Design one of the two cheeks between which the top eye of a suspension damper hangs, under the chassis rail of a 150 kg patrol robot. The rail is a steel tube 40 mm wide, 30 mm high and 2 mm thick. The eye's axis lies across the rail, 29 mm below its underside, and the eye is centred under the rail. Its bush is 31.6 mm long and needs a 32 mm fork, which an M10 bolt draws shut. When a wheel hits a pothole the damper pushes up with 1.9 kN, shared by both cheeks. With four dampers to a robot, we need 800 cheeks a year, and they live in road spray.

The push should enter the rail through its upright walls, not through the middle of its 2 mm underside. A 32 mm fork with 4 mm cheeks is exactly 40 mm wide, so each cheek stands right under a wall of the rail. That settles the thickness.

The part is a flat blank, laser-cut from S235, welded to the rail and powder coated with the frame. Round the 10.5 mm bolt hole the edge has a 14 mm radius. The bolt presses each cheek with 950 N on 10 × 4 = 40 mm², or 24 MPa. Upward the flanks spread to 48 mm, which gives a long weld and steadies the eye along the rail.

The small radii at the top corners leave no sharp points at the ends of the weld. The blank is symmetrical, so it fits either side of the fork. The faces round the hole stay free of powder, so that the bolt clamps on metal.

The part in CadQuery (millimetres):

```python
"""Damper lug. The origin lies on the bolt hole's axis, in one face of the blank; y runs up to the rail, whose underside is at y = 29."""

import math
import cadquery as cq

CLEAR = {3: 3.4, 4: 4.5, 5: 5.5, 6: 6.6, 8: 9, 10: 10.5}
LINK = 4
LINK_END = 14
BOLT = 10
DAMPER_Z = 205
DAMPER_LENGTH = 146
TUBE = (40, 30, 2)
RAIL_TOP = 410
RAIL_LOW = RAIL_TOP - TUBE[1]

drop = RAIL_LOW - DAMPER_Z - DAMPER_LENGTH

# The sides run tangent to the round end and to the corner circles.
x, y, r = 22, drop - 2, 2
turn = math.atan2(y, x) - math.acos((LINK_END - r) / math.hypot(x, y))
c, s = math.cos(turn), math.sin(turn)
low = (LINK_END * c, LINK_END * s)
high = (x + r * c, y + r * s)

result = (
    cq.Workplane("XY")
    .moveTo(*low)
    .lineTo(*high)
    .tangentArcPoint((x, drop), relative=False)
    .lineTo(-x, drop)
    .tangentArcPoint((-high[0], high[1]), relative=False)
    .lineTo(-low[0], low[1])
    .threePointArc((0, -LINK_END), low)
    .close()
    .moveTo(0, 0)
    .circle(CLEAR[BOLT] / 2)
    .extrude(LINK)
)
```
